Please design the ram that carries a cutting torch up and down below its lifter. Distances run from its upper end.

The first 16 mm sit in a carriage socket, bored 25.02 mm, where two M4 set screws press on one side at 5.5 and 11.5 mm. A ball bush for 25 mm shafts runs on it between 17 and 213 mm. A rubber bellows' cuff is clamped from 233 to 257 mm. Beyond that a torch holder, bored 25.05 mm, needs about 26 mm of bare tip.

A 16 mm lead screw enters from above by up to 137 mm and mustn't touch. The bellows has to breathe through the ram into the lifter's body, without drawing in dust from the tip. A plug, 18.42 mm across and 8 mm long, closes the tip.

Driving the torch onto the plate bends the ram with up to 32 N·m. The tip sees spatter. Annual need: 1,000.

Balls run on this surface, so it has to be hard steel. It starts as drawn 100Cr6 tube, turned at the ends, then hardened where the balls run and ground. The ground size is 24.968 mm, and 0.01 mm of chrome brings it to 24.988, a close running fit in the bush that also resists rust.

The 18 mm bore leaves a 1 mm ring round the lead screw, which is also the way for the air. A 3 mm vent at 222 mm lies between the bush's travel and the cuff, so no ball crosses it. At 32 N·m the tube sees 33 MPa across the vent (32,000 / 970 mm³), before the hole's edge raises it.

The set screws bear on a flat from 3 to 14 mm, sunk 1 mm. It stops the ram turning, and any burr stays below the round surface. At the tip the bore opens to 18.5 mm for 8 mm to take the plug. The length is 283.5 mm, which leaves 26 mm bare.

CAD program (FreeCAD, mm):

```python
"""Ram."""

import FreeCAD as App
import Part
from FreeCAD import Vector

LEAD_IN = 0.5
RAM_D, RAM_CHAMFER = 25, 1
RAM_PLAY, CHROME = 0.012, 0.01  # g6 in the ball bush once it is plated
RAM_GROUND = RAM_D - RAM_PLAY - 2 * CHROME
RAM_BORE = 18
RAM_L = 283.5
RAM_FLAT = 11.5
RAM_FLAT_AT = (3, 14)
RAM_VENT_D, RAM_VENT_AT = 3, 222  # the bellows breathes through the ram
PLUG_SEAT = 18.5
PLUG_L = 8


def seat(d, depth, z):
    """A bore with its lead-in chamfer."""
    bore = Part.makeCylinder(d / 2, depth - LEAD_IN, Vector(0, 0, z - depth))
    lead_in = Part.makeCone(d / 2, d / 2 + LEAD_IN, LEAD_IN, Vector(0, 0, z - LEAD_IN))
    return bore.fuse(lead_in)


ram = Part.makeCylinder(RAM_GROUND / 2, RAM_L)
ram = ram.makeChamfer(RAM_CHAMFER, [e for e in ram.Edges if isinstance(e.Curve, Part.Circle)])
ram = ram.cut(Part.makeCylinder(RAM_BORE / 2, RAM_L))
ram = ram.cut(seat(PLUG_SEAT, PLUG_L, RAM_L))
ram = ram.cut(Part.makeBox(RAM_D, RAM_D, RAM_FLAT_AT[1] - RAM_FLAT_AT[0], Vector(-RAM_D / 2, RAM_FLAT, RAM_FLAT_AT[0])))
ram = ram.cut(Part.makeCylinder(RAM_VENT_D / 2, RAM_D / 2, Vector(0, RAM_D / 2, RAM_VENT_AT), Vector(0, -1, 0)))

result = ram
Part.show(result)
```
